A pistol-shaped pipette controller has a housing split on its centre plane, and the works are laid into this half. Places are back/up in mm, from nose axis and grip base.
- Other half: 2.2 mm screws cross over at 88/105, 77.5/43.5, 104/4.5, -1/109 and 14/109.
- Nose mount: 13 mm neck at 0/96.5; 3 mm web between the last two screws' bosses.
- Valve block: 3 mm pegs at 85.5/91 and 92.2/69, ending 8 mm off the seam; the lower brings 22 N.
- Triggers: 13 mm, sliding level at heights 79.5 and 59, switches beside them.
- Pump head: 20 x 15.8 mm at 93.6/18.3, leaning 17°.
- Cell: 14.5 x 52 mm from 31.6/112.8; sliding lid, lugs 8.9 mm off the seam.
- Charging socket: 7 mm square, in the base at 114.
- Display panel: 23 x 21.5 mm, down the rear from 102.5/115.3 at 52.5°.
- Control board: 25 mm wide, 21.6 mm long, 1.2 mm thick, parallel to the panel and 6.4 mm under the housing's face there.
- Wiped with ethanol; 30,000 yearly.

This half must locate the inner pieces, carry the trigger load and survive wiping. It is injection moulded in ABS and pulled sideways. The openings for nose, triggers, cell, socket and display all run out at the seam, so a two-plate mould makes them without slides. Walls are 2 mm and the sides have 2° of draft.

Ribbed pockets hold pump, switches and socket. They open toward the seam, so each piece drops straight in. The valve pegs enter 3.15 mm sockets that begin 5.15 mm off the seam. There 22 N on 3 x 2.85 mm of peg presses with 2.6 MPa, which is low for ABS.

The screw bosses are 5 mm across. Their pilot holes end about 3 mm short of the outside, so this flank has no screw holes for ethanol to enter. Ethanol on the ABS near the screws is still to be tested. A lip 0.9 mm thick and 1.2 mm high lines up the halves. A rail overhanging by 1 mm keeps the lid's lugs down.

The model, in build123d:

```python
"""Left shell. x runs back from the nose axis and z up, with the grip's base at z = 8.5. The seam is y = 0, and this half lies at negative y."""

import math
from functools import cache
from build123d import *

ADD, CUT = Mode.ADD, Mode.SUBTRACT
FOOT = (Align.CENTER, Align.CENTER, Align.MIN)
HALF, WALL, RIB, DRAFT, RAKE = 15.5, 2, 1.4, 2, 17
BASE, TOP, LEAN = 8.5, 131, math.tan(math.radians(RAKE))
OUTLINE = [  # corner x, z; its radius at the seam and on the flank; depth and width of the round on the side that follows
    (-15.5, 107.5, 2.5, 1, 15, 14.5),  # nose
    (-10.5, TOP, 24, 7, 9, 9),  # top
    (97, TOP, 12, 3, 3.5, 3.5),  # display face
    (117.5, 104.3, 3, 1.5, 5, 6),  # chin
    (98, 96.5, 9, 12, 11, 12.5),  # throat
    (98, 81.5, 28, 28, 11, 12.5),  # swell
    (106, 66, 22, 10, 11, 12.5),  # back
    (125.5, BASE, 6, 2, 4, 4),  # base
    (82, BASE, 6, 3, 5, 5),  # front
    (55.5, 103, 19, 22, 4, 4),  # underside
]
BACK = 6  # the side of the outline that the grooves cross
GROOVES, GROOVE_TOP, GROOVE_PITCH, GROOVE_START = 8, 61.5, 5.8, 84
GROOVE_R, GROOVE_DEPTH = 2, 0.55
RING_D, RING_Z, RING_H = 35.6, 105, 7
LIP, LIP_H = 0.9, 1.2
LIP_GAPS = [(-20, 100, 19, 113), (26, 115, 120, 135), (100, 100, 120, 116), (55, 56, 76, 99), (98, 5, 120, 13)]
NOSE_SCREWS = [(-1, 117.5), (14, 117.5)]
NOSE_WEB = 3
SCREWS, SCREW_SEAT = [([(88, 113.5), (77.5, 52), (104, 13)], 0), (NOSE_SCREWS, NOSE_WEB / 2)], 2  # places, and the boss's end off the seam
PILOT, SCREW_CLEAR = 1.7, 2.4  # for tapping screws ST2.2
SOCKET_X, SOCKET_Z = 114, BASE + 2.3
SOCKET_W, SOCKET_H, SOCKET_NOSE = 7, 7.5, 6  # for a DC plug 3.5 x 1.3
DECK, LID_NOSE, LID_SIDE, LID_GAP = 125.5, 28.5, 34, 0.1
LID_PLAY = 0.2
LUG_T = 1.1
RAIL, RAIL_Y, RAIL_LIP = (37, 83.5), 8.7, 1
CATCH_X, CATCH_Z, CATCH_W, CATCH_T, CATCH_CREST = 85.3, 125.9, 6, 1.2, 128.3
BAY, BAY_HALF, CRADLES, LEAD_NOTCH = (31.2, 95), 7.7, (42, 68), 6
CELL_D, CELL_L, CELL_X, CELL_Z = 14.5, 52, 31.6, 121.3  # size 14500 with its protection
CELL_PAD_X, CELL_PAD_Y, CELL_PAD_Z = 55, 10.8, 117.7  # foam squeezes the cell from both sides
NECK_D = 13
FLANGE_W = 16
CAP_D, CAP_X, CAP_Z, CAP_PITCH = 13, 44.5, 88, 20.5
STROKE = 5
CAP_L = 22.5
BARREL_L = 19
TRAY_W = 10
TRAY_T = 4
PEGS = (-11.5, 10.5)
PEG_D = 3
SWITCH_W, SWITCH_Y, SWITCH_Z, CHECK = 5.8, -8.2, 2.2, 3.5
SWITCHES = [(7.5, 0.2, 5.5), (5, CHECK, 2)]  # fill, deliver: length, the travel at which the trigger meets the plunger, the plunger's own
SEAT_X = CAP_X + CAP_L + STROKE
VALVE = Pos(SEAT_X, 0, CAP_Z) * Rot(0, 90, 0)
VALVES = [(0, 0), (CAP_PITCH, CAP_PITCH * LEAN)]  # down, back
PUMP = Plane((106.8, 0, 30.8), (0, -1, 0), (-1, 0, -LEAN)).location
CHEEK_T = 0.9
ROD_W = 3.2
HEAD_W = 20
BOSS_Z = 5.9
HEAD_Z = 21.7
PAD_W = 11
SHAFT_END = ROD_W / 2 + 0.15 + CHEEK_T
SLOPE = math.radians(37.5)
PANEL = Plane((102.5, 0, 123.8), (0, 1, 0), (math.cos(SLOPE), 0, math.sin(SLOPE))).location
PANEL_W = 23
PANEL_L = 21.5
PANEL_R = 3.5
LEDGE = 1.4
FRAME_Z = -0.4
TACT_H = 2.7
TACT_L = 3.3
BOARD_W = 25
BOARD_T = 1.2
BOARD_Z = FRAME_Z - TACT_H - TACT_L


def spot(place, *point):
    return (place * Pos(*point)).position


def across(places, size, root, tip, mode=ADD, draft=0.5, angle=0):
    """Circles, rectangles or a polygon in the side view, drawn from y = -root to y = -tip with draft."""
    with BuildSketch(Plane.XZ.offset(root)) as sketch:
        with Locations(*places):
            if isinstance(size, list):
                Polygon(*size, align=None)
            elif isinstance(size, tuple):
                Rectangle(*size, rotation=angle)
            else:
                Circle(size / 2)
    faces = [f if (f.normal_at().Y < 0) == (tip > root) else -f for f in sketch.sketch.faces()]
    extrude(faces, abs(tip - root), taper=draft, mode=mode)


def pocket(places, length, height, rim, angle=0):
    """A rib that runs round a part."""
    with BuildPart() as ribs:
        across(places, (length + 0.2 + 2 * RIB, height + 0.2 + 2 * RIB), HALF, rim, angle=angle)
        across(places, (length + 0.2, height + 0.2), rim, HALF, CUT, angle=angle)
    add(ribs.part)


def side_lines(k, wall):
    """Direction of one side of the outline, and the four lines that shape it: seam, start of the round, its corner, flank."""
    (x0, z0, _, _, depth, width), (x1, z1, *_) = OUTLINE[k], OUTLINE[(k + 1) % len(OUTLINE)]
    along, slope = Vector(x1 - x0, 0, z1 - z0).normalized(), math.tan(math.radians(DRAFT))
    steps = [(wall, 0), (wall, HALF - width), (wall, HALF - wall), (depth, HALF - wall)]
    return along, [Vector(x0, -y, z0) + Vector(along.Z, 0, -along.X) * (inset + y * slope) for inset, y in steps]


@cache
def skin(wall=0):
    """The left half of the housing's form, less a wall: drafted, rounded sides that blend at the corners."""
    bends = []
    for k, (_, _, seam, flank, *_) in enumerate(OUTLINE):
        (u, before), (v, after) = side_lines(k - 1, wall), side_lines(k, wall)
        turn, rows = u.cross(v).Y, []
        for p, q, radius in zip(before, after, [seam - math.copysign(wall, turn)] * 3 + [flank]):
            reach = radius * math.tan(math.radians(u.get_angle(v)) / 2)
            p, q = p + u * ((q - p).cross(v).Y / turn), q + v * ((q - p).cross(u).Y / turn)
            rows.append([p - u * reach, p - u * reach * 0.4, q + v * reach * 0.4, q + v * reach])
        bends.append(rows)
    strips = [s for a, b in zip(bends, bends[1:] + bends[:1]) for s in (a, [[p[-1], q[0]] for p, q in zip(a, b)])]
    faces = [Face.make_bezier_surface(s[:2]) for s in strips]
    faces += [Face.make_bezier_surface(s[1:], [[w] * len(s[0]) for w in (1, 0.7, 1)]) for s in strips]
    faces += [Face(Wire([Edge.make_bezier(*s[k]) for s in strips])) for k in (0, 3)]
    return Solid(Shell(faces)).fix()


def lid_outline(gap):
    return [(LID_NOSE + gap, TOP + 5), (LID_NOSE + gap, TOP - 0.8 + gap), (LID_SIDE + gap, DECK + gap), (120, DECK + gap), (120, TOP + 5)]


def panel_outline(grow, z):
    with BuildSketch(Plane.XY.offset(z)) as sketch:
        with Locations((0, -PANEL_L / 2)):
            Rectangle(PANEL_W + 2 * grow, PANEL_L + 2 * grow)
        fillet(sketch.vertices().group_by(Axis.Y)[-1], max(0.6 + grow, 0.3))
        fillet(sketch.vertices().group_by(Axis.Y)[0], PANEL_R + grow)
    return sketch.sketch


def panel_cut(grow, floor):
    """The left half of the panel's outline, sunk into the housing with draft from the seam."""
    with BuildPart() as cut:
        extrude(panel_outline(grow + 0.02, floor - 1), 2 - floor)
        for y in (-1, HALF):
            draft = y * math.tan(math.radians(0.6))
            with BuildSketch(Plane.YZ.offset(-y)), Locations((-PANEL_L / 2, floor - draft)):
                Rectangle(PANEL_L + 2 * (grow - draft), 8, align=(Align.CENTER, Align.MIN))
        loft(mode=Mode.INTERSECT)
    return PANEL * cut.part


@cache
def grooved_half():
    with BuildPart() as ring:
        with BuildSketch(Plane.XZ) as section:
            Polygon((0, RING_Z - 1), (RING_D / 2, RING_Z - 1), (RING_D / 2, RING_Z + RING_H - 0.5), (0, RING_Z + RING_H + 2), align=None)
            fillet(section.vertices().sort_by(Axis.Y)[-2], 2)
        revolve(axis=Axis.Z)
        across([(0, RING_Z + 10)], (50, 20), 0, 20, Mode.INTERSECT, draft=1)
    with BuildPart() as rail:
        across([(sum(RAIL) / 2, DECK + 0.7)], (RAIL[1] - RAIL[0], 3.6), 0, RAIL_Y + RAIL_LIP, draft=1)
        across([(sum(RAIL) / 2, DECK)], (60, 2 * (LID_GAP + LUG_T + LID_PLAY)), RAIL_Y, HALF, CUT, draft=0)
    with BuildPart() as groove:
        along, lines = side_lines(BACK, GROOVE_DEPTH - GROOVE_R)
        seam, start, corner, flank = (p + along * ((GROOVE_TOP - p.Z) / along.Z) for p in lines)
        end = Vector(GROOVE_START, flank.Y, GROOVE_TOP)
        with BuildLine() as path:
            Line(seam + (seam - start), start)
            Bezier(start, corner, flank, weights=[1, 0.7, 1])
            Line(flank, end)
        with BuildSketch(Plane(end, (0, -1, 0), (1, 0, 0))):
            Circle(GROOVE_R)
        sweep(path=path.line)
        add(Plane(end, (0, -1, 0), (-1, 0, 0)) * Solid.make_sphere(GROOVE_R, angle1=0))
    with BuildPart() as half:
        add(skin())
        add(ring.part)
        across([(0, 0)], lid_outline(-0.22), HALF + 0.5, -1, CUT, draft=1)
        add(rail.part)
        add(panel_cut(0.2, FRAME_Z), mode=CUT)
        add([Pos(along * (-k * GROOVE_PITCH / along.Z)) * groove.part for k in range(GROOVES)], mode=CUT)
    return half.part


@cache
def shell_openings():
    """What passes through the wall, across the seam."""
    with BuildPart() as holes:
        across([(sum(BAY) / 2, DECK + 1.5)], (BAY[1] - BAY[0], 8), -1, BAY_HALF, draft=1)
        across([(BAY[0], DECK + 1.5)], (2 * WALL, 8), -1, LEAD_NOTCH / 2, draft=1)  # lets the cell's lead in and out with it
        with Locations((0, 0, RING_Z)):
            Cylinder(NECK_D / 2 + 0.15, 7)
        with Locations((SOCKET_X, 0, BASE)):
            Cylinder(SOCKET_NOSE / 2 + 0.1, 7)
        with Locations(*[VALVE * Pos(down, 0, back - STROKE - CAP_L) for down, back in VALVES]):
            Cylinder(CAP_D / 2 + 0.2, CAP_L, align=FOOT)
        add(panel_cut(-LEDGE, -3))
    return holes.part


def shell_ribs(left):
    """Deck, ribs and bosses, drawn from the flank to their tips"""
    pegs = [(SEAT_X + BARREL_L - TRAY_T / 2 + down * LEAN, CAP_Z - down) for down in PEGS]
    head, board = spot(PUMP, 0, 0, (BOSS_Z + HEAD_Z) / 2), spot(PANEL, 0, -8, BOARD_Z - BOARD_T - RIB / 2)
    with BuildPart() as ribs:
        across([(x, CELL_Z - 2.5) for x in CRADLES], (RIB, 12), HALF, 4.5)
        with Locations(Pos(CELL_X, 0, CELL_Z) * Rot(0, 90, 0)):
            Cylinder(CELL_D / 2 + 0.05, CELL_L, align=FOOT, mode=CUT)
            Box(10, CELL_D + 0.1, CELL_L, align=(Align.MAX, Align.CENTER, Align.MIN), mode=CUT)
        across([(BAY[0] - WALL + 45, DECK + 4)], (90, 2 * (4 + WALL)), HALF, -1, draft=0.7)  # deck
        across([(CELL_X - 1.1, CELL_Z + 1), (CELL_X + CELL_L + 0.8, CELL_Z + 1)], (RIB, 7), HALF, 4.5)  # cell's end stops
        across([(CELL_X + CELL_L + 2.8, CELL_Z - 1.3)], (4, RIB), HALF, 5)  # buttress of the rear one
        across([(CELL_PAD_X + x, CELL_PAD_Z + 1) for x in (-6, -2, 2, 6)], (RIB, PAD_W + 1), HALF, CELL_PAD_Y)  # seat of the cell's pad
        across([(s * (FLANGE_W / 2 + 1.25), RING_Z + 2.4) for s in (-1, 1)], (2.4, 2.8), HALF, 3)  # keys for the nose mount
        across([(board.X, board.Z)], (RIB + 0.9, 15), HALF, BOARD_W / 2 - 1.2, draft=8, angle=math.degrees(SLOPE))  # wedges board and frame against the wall
        across(pegs, PEG_D + 2.6, HALF, TRAY_W / 2 + 0.15)
        across(pegs, PEG_D + 0.15, TRAY_W / 2, HALF, CUT)
        pocket([(head.X, head.Z)], HEAD_Z - BOSS_Z + 0.7, HEAD_W + 0.7, HEAD_W / 2 - 1.2, RAKE)
        pocket([(SOCKET_X, SOCKET_Z + SOCKET_H / 2 - 0.75)], SOCKET_W, SOCKET_H + 1.5, 1.5)
        across([(SOCKET_X, SOCKET_Z + SOCKET_H / 2)], (SOCKET_W + 1, RIB), HALF, SOCKET_W / 2 + 0.05)
        for screws, end in SCREWS:
            across(screws, 5 if left else 7.4, HALF, end)
            if left:
                across(screws, SCREW_CLEAR, 0, 3.5 - end, CUT)
                across(screws, PILOT + 0.1, 0, HALF - 3, CUT)
        if left:
            for (down, back), (length, *_) in zip(VALVES, SWITCHES):
                switch = [(SEAT_X + back + SWITCH_Z + length / 2, CAP_Z - down)]
                pocket(switch, length, SWITCH_W, 6.5)
                across(switch, (length + 1, RIB), HALF, SWITCH_W / 2 - SWITCH_Y + 0.05)
                across(switch, (length + 4, 3.6), 6, 2 - SWITCH_Y, CUT)
        else:
            guard = spot(PUMP, 0, -SHAFT_END - 1 - RIB / 2, 0)
            across([(guard.X, guard.Z)], (5, RIB), HALF, 0, angle=RAKE)  # keeps the eccentric on the shaft
    return ribs.part


def lid_catch():
    """A springy finger over the cell bay: it holds with a ramp of 45 degrees, and lets the lid in over a flatter one"""
    root, top = BAY[1], CATCH_Z + CATCH_T
    with BuildPart() as catch:
        across([(0, 0)], [(CATCH_X, CATCH_Z), (root + 0.2, CATCH_Z), (root + 0.2, DECK - 0.5), (root + 2.6, DECK - 0.5), (root + 0.7, top), (CATCH_X + 4, top),
                          (CATCH_X + 1.7, CATCH_CREST), (CATCH_X + CATCH_CREST - top, CATCH_CREST), (CATCH_X, top)], 0, CATCH_W)
    return catch.part


@cache
def shell_room(left):
    with BuildPart() as ring:
        with Locations((0, 0, RING_Z)):
            Cylinder(RING_D / 2 - WALL, 20)
        across([(0, RING_Z + RING_H / 2)], (50, RING_H - 2 * WALL), 0, 20, Mode.INTERSECT, draft=1)
    with BuildPart() as room:
        add([skin(WALL), ring.part])
        add(shell_ribs(left), mode=CUT)
        add(shell_openings())
        if not left:
            add(Pos(0, -LIP_H - 0.15, 0) * shell_lip(0.15))
            add(lid_catch(), mode=CUT)
    return room.part


@cache
def shell_lip(play=0):
    """Lines up the shells between the openings; with play, its rebate"""
    outer, inner = (skin(wall).faces().sort_by(Axis.Y)[-1].outer_wire() for wall in (WALL - LIP - play, WALL + 2 * play))
    with BuildPart() as lip:
        extrude(Face(outer, [inner]), LIP_H + play, dir=(0, 1, 0))
        for x0, z0, x1, z1 in LIP_GAPS:
            across([((x0 + x1) / 2, (z0 + z1) / 2)], (x1 - x0 - 3 * play, z1 - z0 - 3 * play), 1, -2, CUT, draft=0)
    return lip.part


@cache
def shell_outside(left):
    with BuildPart() as outside:
        add(grooved_half())
        if not left:
            add(lid_catch())
            for screws, end in SCREWS:
                across(screws, 5.1, HALF + 1, end + SCREW_SEAT, CUT)  # screw wells
                across(screws, SCREW_CLEAR, end + SCREW_SEAT, end, CUT, draft=0)
    return outside.part


with BuildPart() as shell:
    add(shell_outside(True))
    add(shell_room(True), mode=CUT)
    add(shell_lip())

result = shell.part
```
